Each small loudspeaker in a talking cube needs closed air behind it, and something to hold it in its seat. One part does both; 6,000 a year.

Datum in mm: the driver's axis, y up, z rearward from the back of the driver's rim.
- The driver is 32 across. Its rim is free from radius 14 outward, except at the top, where solder tags 8 wide reach out to y 15 at z 4. Its magnet reaches z 12.
- Press the rim evenly at z 0.
- Seal on a flat foam gasket at z 0, whose outline is 39 x 65, its middle at y 4, and 3 wide.
- Screws of 2.2 at (±11, 40) and (±11, −32).
- A two-wire lead leaves through a soft seal at the mouth, top middle, in an opening 5.6 wide and 3.2 high.
- At least 35 cm³ of air.
- Room: x ±21, y −38 to 45, z up to 23. In it, leave two mounting screws free from behind; their grommets are 11 across, at (0, −37) and (0, 47.5). Up to z 2, ribs on the plate that carries the driver place the cup: their faces are at x 19.7, on the side toward the cube's middle, and at y −28.8, where the rib spans only x ±6.

To reach 35 cm³ beside the magnet, the cup fills most of its room: 38.8 x 65 mm and 21.5 mm deep. With 1.6 mm walls it holds about 40 cm³ once the driver is in.

It is moulded in ABS and parted at the mouth, so the sealing rim is one flat edge. The sides lean 1.5° to let it off the core, and the far edges are rounded by 3 mm.

Three ribs run down inside, 120° apart, and end level with the mouth. They start 14 mm from the axis, so they press only the driver's rim. Three points bear evenly even if the rim is not quite flat.

Four screw ears, 2 mm thick, stand outside the seal, so no screw hole leaks air. The lead's notch is open at the mouth: the wires can be laid in with their seal, and the gasket closes it.

CAD program (CadQuery, mm):

```python
"""Speaker cup. Its mouth lies at z = 0, and the driver's axis at the origin."""

import math
import cadquery as cq

SPEAKER_Z = 58.5
WALL = 2
RIB = 1.2
ROOT_R = 0.5
DRAFT = 1
FINE_DRAFT = 0.5
SCREW_HOLE = 2.5
CONE_D = 26
CUP_W, CUP_BOTTOM, CUP_TOP, CUP_DEEP, CUP_R, CUP_WALL = 38.8, 30, 95, 21.5, 6, 1.6  # 40 cm3 of air
CUP_H = CUP_TOP - CUP_BOTTOM
CUP_MID = (CUP_TOP + CUP_BOTTOM) / 2 - SPEAKER_Z
EAR_D, EAR_OUT = 6.4, 3.5  # screw ears
CUP_EARS = [(x, CUP_MID + side * (CUP_H / 2 + EAR_OUT)) for x in (-11, 11) for side in (-1, 1)]
NOTCH_W = 5.6
NOTCH_H = 3.2


def slope(degrees):
    return math.tan(math.radians(degrees))


def under(z=0):
    """A plane at z that looks down and keeps y."""
    return cq.Plane(origin=(0, 0, z), xDir=(-1, 0, 0), normal=(0, 0, -1))


def cored_hole(mouth_d, depth, draft=DRAFT):
    """A drafted hole that stands on z = 0, with its mouth at the top."""
    return cq.Solid.makeCone(mouth_d / 2 - depth * slope(draft), mouth_d / 2, depth)


def cup_body(inset):
    """The cup's outside, or with an inset the room in it."""
    outline = cq.Sketch().rect(CUP_W - 2 * inset, CUP_H - 2 * inset).vertices().fillet(CUP_R - inset)
    return (
        cq.Workplane("XY", origin=(0, CUP_MID, 0))
        .placeSketch(outline)
        .extrude(CUP_DEEP - inset, taper=1.5 * DRAFT)
        .faces(">Z")
        .edges()
        .fillet(3 - inset)
    )


def cup_room():
    """The chamber, less three ribs whose ends press the driver's rim."""
    hollow, grip = cup_body(CUP_WALL), CONE_D / 2 + 1
    ribs = (
        cq.Workplane(under(CUP_DEEP - CUP_WALL))
        .pushPoints([(side * (grip * math.cos(math.radians(30)) + 5), grip / 2) for side in (-1, 1)])
        .rect(10, RIB + 0.1)
        .pushPoints([(0, -grip - 10)])
        .rect(RIB + 0.1, 20)
        .extrude(CUP_DEEP - CUP_WALL, taper=FINE_DRAFT)
    )
    return hollow.cut(ribs)


def notch_outline():
    return (
        cq.Sketch()
        .push([(0, NOTCH_H / 2)])
        .trapezoid(NOTCH_W, NOTCH_H, 85)
        .reset()
        .vertices(">Y")
        .fillet(1)
        .reset()
    )


outside, room, notch = cup_body(0), cup_room(), notch_outline()

ears = (
    cq.Workplane("XY")
    .pushPoints([(x, y - math.copysign(EAR_OUT, y)) for x, y in CUP_EARS])
    .slot2D(2 * EAR_OUT + EAR_D, EAR_D, 90)
    .extrude(WALL, taper=DRAFT)
)
# The edges where the cup's walls rise from the ears
cup = (
    outside.union(ears)
    .edges()
    .filter(lambda e: abs(e.Center().z - WALL) < 0.01 and abs(e.Center().y - CUP_MID) < CUP_H / 2)
    .fillet(ROOT_R)
)

screw_hole = cored_hole(SCREW_HOLE, WALL)
screw_holes = cq.Workplane("XY").pushPoints(CUP_EARS).eachpoint(lambda loc: screw_hole.moved(loc), True)
cable_notch = (
    cq.Workplane("XZ", origin=(0, CUP_TOP + 1 - SPEAKER_Z, 0))
    .placeSketch(notch)
    .extrude(CUP_WALL + 2)
)

result = cup.cut(room).cut(screw_holes).cut(cable_notch)
```
